A floor tool hangs from a lifting yoke and must tilt sideways to lie flat on uneven floors. This part stands on the tool's stainless top sheet and holds the pivot pin.

Measured from the tool's top face:
1. The pin lies 12 mm up and points along the direction of travel. It is 6 mm in diameter, with 55.8 mm between its head and its clip.
2. The yoke on the pin is 48 mm wide along the pin and 12 mm high, centred on it.
3. The tool tilts up to 2.4° each way and should hardly shift along the pin.
4. When the tool catches an edge, 210 N pulls along the travel at floor level, 66 mm below the top face.

It is never taken off the tool, and is always wet. Two go into each robot, so 2,000 are made a year.

The yoke needs a support on both sides, so the part is a U of 3 mm sheet, 40 mm wide and 49 mm inside. That leaves 0.5 mm beside each face of the yoke. Outside it measures 55 mm, and the pin keeps 0.8 mm of play under its clip.

The material is stainless 304, which can be welded to the tool's top and does not rust there. The sheet is laser-cut and folded, and both 6 mm holes are reamed in line afterwards, since folding alone would not line them up.

The yoke's underside clears the base by 3 mm. At 2.4° the ends of the base rise only 0.8 mm, so they never touch.

The pull at the floor tips the tool and loads the ears with about 210 × 78 / 52 = 315 N up and down, 18 MPa on the holes' edges. If one ear takes the thrust at the yoke's upper edge, it bends at 53 MPa. The ears' upper corners are rounded to 6 mm.

CAD program (CadQuery, mm):

```python
"""Rock bracket. z = 0 is the floor, 66 mm below the tool's top face; x runs along the pin."""

import cadquery as cq

THICK = 3
TOOL_TOP = 66
CLEVIS_D = 6
YOKE_W = 48
ROCK_Z = 78
ROCK_W = 40
ROCK_PLAY = 0.5

out, top = YOKE_W / 2 + ROCK_PLAY + THICK, ROCK_Z + 10

result = (
    cq.Workplane("XZ")
    .polyline([
        (-out, top),
        (-out, TOOL_TOP),
        (out, TOOL_TOP),
        (out, top),
        (out - THICK, top),
        (out - THICK, TOOL_TOP + THICK),
        (-out + THICK, TOOL_TOP + THICK),
        (-out + THICK, top),
    ])
    .close()
    .extrude(ROCK_W / 2, both=True)
    # the bends, inside and outside
    .faces("<Z[1]").edges("|Y").fillet(THICK)
    .faces("<Z").edges("|Y").fillet(2 * THICK)
    # the upper corners of both cheeks
    .edges("|X and >Z").fillet(6)
    # the clevis pin
    .faces(">X").workplane(origin=(0, 0, ROCK_Z)).hole(CLEVIS_D)
)
```
